A slewing ring carries each caster of a cart, and this part holds the ring from above, between two upright beam plates 260 mm apart. The datum is the swivel axis. The ring's outer race is 250 mm across, with eight M12 threads on a 222 mm circle, the first at 22.5° from the beam's length. The inner race's screws lie on a 150 mm circle, with 18 mm heads, and must stay reachable from above. The beam plates end 135 mm outboard of the axis. The caster pushes up with as much as 30 kN and tilts the ring with 4.2 kN m. The beam can't be machined once it is welded. Two to a cart make 120 a year.

The ring wants a flat, stiff face with a true bolt circle, and it has to be finished before welding. I plasma cut a 270 x 260 x 25 plate of S235, which fills the gap between the beam plates, then machine the register and the holes. Both seats of a beam are bolted to one jig while it is welded.

The register is 250.5 mm wide and 2 deep. Its half millimetre of play takes up what the weld still moves.

A 180 mm opening passes the inner screws' heads, which reach out to 168 mm, and leaves a land 35 mm wide. Eight 13.5 mm holes take the M12 screws. Tilting loads the worst one with 4 x 4.2 / (8 x 0.222) = 9.5 kN, about 112 MPa.

The model, in build123d:

```python
"""Ring seat."""

import math
from build123d import *

LOW = (Align.CENTER, Align.CENTER, Align.MIN)
CLEAR = {3: 3.2, 4: 4.5, 5: 5.5, 6: 6.6, 8: 9, 10: 11, 12: 13.5, 16: 17.5}  # clearance holes
PLATE = 25
SEAT_PLAY = 0.5
BEAM_GAP = 260
BEAM_END = 800
CASTER_X = 665
RING_D = 250
RING_PCDS = (150, 222)
RING_BOLTS = 8
REGISTER = 2
RING_SEAT_L, RING_SEAT_HOLE = 2 * (BEAM_END - CASTER_X), 180


def circle(d, count, start=0):
    turns = [math.radians(start + k * 360 / count) for k in range(count)]
    return [(d / 2 * math.cos(a), d / 2 * math.sin(a)) for a in turns]


def drill(points, d, depth, plane=Plane.XY):
    """Holes in the piece being built, from a plane along its normal."""
    with Locations(plane), Locations(*points):
        Cylinder(d / 2, depth, align=LOW, mode=Mode.SUBTRACT)


def block(w, l, h, x=0, y=0, z=0, mode=Mode.ADD):
    with Locations((x, y, z)):
        Box(w, l, h, align=LOW, mode=mode)


with BuildPart() as part:
    block(RING_SEAT_L, BEAM_GAP, PLATE)
    drill([(0, 0)], RING_SEAT_HOLE, PLATE)
    drill([(0, 0)], RING_D + SEAT_PLAY, REGISTER)
    drill(circle(RING_PCDS[1], RING_BOLTS, 22.5), CLEAR[12], PLATE)

result = part.part
```
